Each suction cup of a glass lifter sits on a sprung stem that also brings it its vacuum. Design that stem; we need 240 a year.

It slides in a guide with a 20 mm bore, 110 mm long. Measured from the guide's rear face, the cup's back stands at 135 mm when at rest and can be pushed in 25 mm. A spring of 24 mm inside diameter lies round the guide's nose and presses the cup forward. The stem has to stop the cup there.

The cup has an M16 x 1.5 thread, 18 mm deep, and its lip is 42 mm ahead of its back. At the rear a G1/8 elbow for an 8 mm hose screws on. With half the cups lost, one stem may be pulled with 1.7 kN, or loaded across at the lip with 1.5 kN. Rain and wet glass are normal.

Stop, slide, air duct and thread lie on one axis, so this is a single turned piece. Stainless steel 303 machines freely and doesn't rust in the guide or shed rust into the vacuum.

It starts as 27 mm hexagon bar. The hexagon stays as a 14 mm head, which stops against the guide's rear face and takes a spanner. The shank is 19.9 mm over 135 mm. An 8.8 mm hole runs right through, the tapping size for the G1/8 thread in the head.

At rest the lip is 67 mm from the guide's nose. 1.5 kN across makes 100 N m, or about 135 MPa in the hollow shank. The 13.6 mm neck behind the M16 thread is the weak spot: left to bend alone it would see some 310 MPa. The shank's shoulder must therefore be screwed hard against the cup's back, so that it carries the bending. Both threads take sealant.

CAD program (CadQuery, mm):

```python
"""Cup stem. Hollow: the vacuum reaches the cup through it. Both its threads take a sealant."""

import math
import cadquery as cq

G18 = 9.73  # thread G1/8
PITCH = {G18: 0.907}
PORT_THREAD = 9
PIN_PLAY = 0.05  # off the shank's radius
GUIDE_L = 60
GUIDE_NOSE = (23.5, 50)
STEM_D, STEM_HEAD, STEM_THREAD, STEM_RELIEF, CUP_GIVE = 20, (27, 14), 15, (13.6, 3), 25
SPRING_L = GUIDE_NOSE[1] + CUP_GIVE


def core(thread):
    """The tapping drill."""
    return round(thread - PITCH[thread], 1)


STEM_L = GUIDE_L + SPRING_L

stem = (
    cq.Workplane("XY")
    .polygon(6, STEM_HEAD[0] / math.cos(math.radians(30)))
    .extrude(-STEM_HEAD[1])
    .faces(">Z").workplane()
    .circle(STEM_D / 2 - PIN_PLAY)
    .extrude(STEM_L)
    .faces(">Z").workplane()
    .circle(STEM_RELIEF[0] / 2)
    .extrude(STEM_RELIEF[1])
    .faces(">Z").workplane()
    .circle(16 / 2)
    .extrude(STEM_THREAD - STEM_RELIEF[1])
    .faces(">Z").edges()
    .chamfer(1)
    .faces("<Z").workplane()
    .cboreHole(core(G18), G18, PORT_THREAD)
)

result = stem
```
